The steel ballast of a pool cleaner lies in pockets in its ASA tray and must stay shut off from chlorinated water for the machine's life. Each pocket, 100,000 a year, is 21.2 × 97.2 mm and has round its mouth a rebate of 24.6 × 100.6 mm, 1.4 mm deep with 1.7 mm corners; taking the rebate's floor as zero, the 0.3 kg bar ends 0.4 mm below it. At 2.5 m of depth the water presses on the closure with 24.5 kPa, about 50 N over the pocket.

A permanent seal with no gasket to age means welding, so the lid is ASA like the tray, and ultrasonic welding joins the two. It is an injection moulded plate of 24.4 × 100.4 mm, with 0.1 mm of room on each side in the rebate.

All round its underside runs a ridge 0.4 mm high with a nearly sharp edge, along the middle of the 1.6 mm land. The vibration melts this ridge first, and the melt seals the land in one closed line while the lid sinks to the rebate's floor.

The plate is 2 mm thick. Across the 21.2 mm span the water bends it to 0.0245 × 21.2² / 8 / 0.67 = 2 MPa, and it sags by less than 0.1 mm, so it never touches the bar 0.4 mm below.

The model, in build123d:

```python
"""Ballast lid."""

from build123d import *

DRAFT = 1.0
BALLAST_BAR = 20
BALLAST_L = 96
BALLAST_LID_T = 2
BALLAST_LAND = 1.6
WELD_RIDGE = 0.4


def drafted(sketch, z0, z1, draft=DRAFT, on=Plane.XY):
    """The sketch at z0 of a plane, extruded to z1; it narrows on the way."""
    solids = [Solid.extrude(face, (0, 0, abs(z1 - z0))) for face in sketch.faces()]
    if draft:
        solids = [s.draft(s.faces().filter_by(lambda f: abs(f.normal_at().Z) < 0.5), Plane.XY, draft) for s in solids]
    return [on.offset(z0) * (s if z1 > z0 else s.mirror(Plane.XY)) for s in solids]


def pad(spots, length, width, radius, z0, z1, draft=DRAFT, on=Plane.XY, mode=Mode.ADD):
    """A drafted block, rib or pocket at each spot, length x width at z0."""
    with BuildSketch() as outline:
        if 2 * radius >= min(length, width):
            SlotOverall(max(length, width), min(length, width), rotation=90 * (width > length))
        elif radius:
            RectangleRounded(length, width, radius)
        else:
            Rectangle(length, width)
    block, = drafted(outline.sketch, z0, z1, draft)
    add([on * (Pos(x, y) * block) for x, y in spots], mode=mode)


CENTRE = [(0, 0)]
BALLAST_ROOM = (BALLAST_BAR + 1.2, BALLAST_L + 1.2)

# Drawn as moulded; the weld melts its ridge and lowers it onto the land
with BuildPart() as lid:
    pad(CENTRE, *[size + 2 * BALLAST_LAND for size in BALLAST_ROOM], BALLAST_LAND, 0, BALLAST_LID_T, 0)
    with BuildSketch(mode=Mode.PRIVATE) as path:
        RectangleRounded(*[size + BALLAST_LAND for size in BALLAST_ROOM], BALLAST_LAND / 2)
    line = path.sketch.wire()
    with BuildSketch(Plane(line @ 0, x_dir=(0, 0, -1), z_dir=line % 0)):
        Polygon((0, -WELD_RIDGE), (WELD_RIDGE, -0.05), (WELD_RIDGE, 0.05), (0, WELD_RIDGE), align=None)
    sweep(path=line)

result = lid.part
```
